- Spacer that holds a plate with two grippers away from a robot's wrist.
- Datum: the face on the wrist's side, and the centre line.
- The wrist adapter and the gripper plate have flat parallel faces 75 mm apart.
- Two M6 × 90 screws run from the adapter into the plate, 6.5 mm either side of the centre line.
- Each face also has two 3 mm dowels, 7.5 mm either side of centre, square to the screws' row. They project 7 mm.
- An air hose is strapped round this part 12 mm from the datum.
- Load: 12 kg, centred 132 mm from the datum, in any direction.
- 400 a year.

The load bends the wrist end with 12 × 9.81 × 0.132 = 15.5 N m. A plain block carries that, so the part is sawn from 30 × 25 mm flat bar in 6061-T6, the nearest stock size. One wide side is milled down to make it 24 mm thick, and the ends are faced.

The long screws pass right through and clamp the whole stack, so the bar needs no threads. With 9 kN in each, the joint opens only at about 18,000 × 24 / 6 = 72 N m.

The 6.6 mm holes are drilled from each end to the middle, because a drill wanders over 75 mm. They leave 2.2 mm outside and 6.4 mm between them. On the 652 mm² that is left, the screws press with 18,000 / 652 = 28 MPa, and the load's bending adds about 6 MPa. The sum of 34 MPa is far below the 240 MPa or more at which 6061-T6 yields.

The dowel holes are 3.1 mm wide and 8 mm deep, so the dowels locate the bar without jamming.

CAD program (build123d, mm):

```python
"""Bar."""

from collections import namedtuple
from dataclasses import dataclass
from math import radians, tan
from build123d import *

Bolts = namedtuple("Bolts", "count m length circle start", defaults=[0])
CLEARANCE = {2: 2.4, 3: 3.4, 4: 4.5, 5: 5.5, 6: 6.6, 8: 9}
DRILL_POINT = 140
DOWEL_D = 3
DOWEL_L = 14
BAR_H, BAR_W, BAR_L = 30, 24, 75
BAR_BOLTS, BAR_DOWELS = Bolts(2, 6, 90, 13, 90), Bolts(2, DOWEL_D, DOWEL_L, 15)


class Round(float):
    """A corner's radius; a plain number there is a chamfer."""


def section(*corners):
    """Half section of a turned shape, from corners (diameter, z) or (diameter, z, chamfer or Round)."""
    points = [Vector(c[0] / 2, c[1]) for c in corners]
    ends = []
    for k, (here, corner) in enumerate(zip(points, corners)):
        size = corner[2] if len(corner) > 2 else 0
        back, on = (points[k - 1] - here).normalized(), (points[(k + 1) % len(points)] - here).normalized()
        reach = size / tan(radians(back.get_angle(on) / 2)) if isinstance(size, Round) else size
        ends.append((here + back * reach, here + on * reach, -back, size))
    with BuildSketch(Plane.XZ) as sketch:
        with BuildLine():
            for k, (enter, leave, heading, size) in enumerate(ends):
                if (enter - ends[k - 1][1]).length > 1e-6:
                    Line(ends[k - 1][1], enter)
                if isinstance(size, Round):
                    TangentArc(enter, leave, tangent=heading)
                elif size:
                    Line(enter, leave)
        make_face()
    return sketch.sketch.face()


def angles(bolts):
    return [bolts.start + 360 * k / bolts.count for k in range(bolts.count)]


def above(bolts, z):
    """Places on a bolt circle, looking along +z."""
    return [Rot(0, 0, a) * Pos(bolts.circle / 2, 0, z) for a in angles(bolts)]


def below(bolts, z):
    return [at * Rot(180, 0, 0) for at in above(bolts, z)]


@dataclass
class Holes:
    """Like holes. Each place is a mouth, with z pointing out of the metal."""

    places: list
    d: float
    depth: float
    through: bool = False
    thread: tuple = ()  # diameter, pitch, depth
    counterbore: tuple = ()  # diameter, depth
    countersink: float = 0
    reamed: bool = False


def clear(places, m, depth, **more):
    return Holes(places, CLEARANCE[m], depth, True, **more)


def drill(*sets):
    """Cuts the holes into the piece that is being built."""
    for h in sets:
        lead, end = 2, -h.depth - 0.6 * h.through
        core = h.d - 0.2 * (h.reamed and not h.through)
        d, full = (h.thread[0], -h.thread[2]) if h.thread else (h.d, end + h.reamed)
        if h.counterbore:
            wall = [(h.counterbore[0], lead), (h.counterbore[0], -h.counterbore[1]), (d, -h.counterbore[1])]
        elif h.countersink:
            wall = [(h.countersink + 2.4, 1.2), (d, (d - h.countersink) / 2)]
        else:
            wall = [(d, 0.1)]
        if h.through:
            wall += [(d, end), (0, end)]
        else:
            wall += [(d, full), (core, full)] * (d > core) + [(core, end), (0, end - core / 2 / tan(radians(DRILL_POINT / 2)))]
        tool = Solid.revolve(section((0, wall[0][1]), *wall), 360, Axis.Z)
        add([at * tool for at in h.places], mode=Mode.SUBTRACT)


def bar_holes():
    return [clear(above(BAR_BOLTS, BAR_L), 6, BAR_L), Holes(above(BAR_DOWELS, BAR_L) + below(BAR_DOWELS, 0), BAR_DOWELS.m + 0.1, 8)]


with BuildPart() as bar:
    with BuildSketch():
        Rectangle(BAR_H, BAR_W)
    extrude(amount=BAR_L)
    drill(*bar_holes())

result = bar.part
```
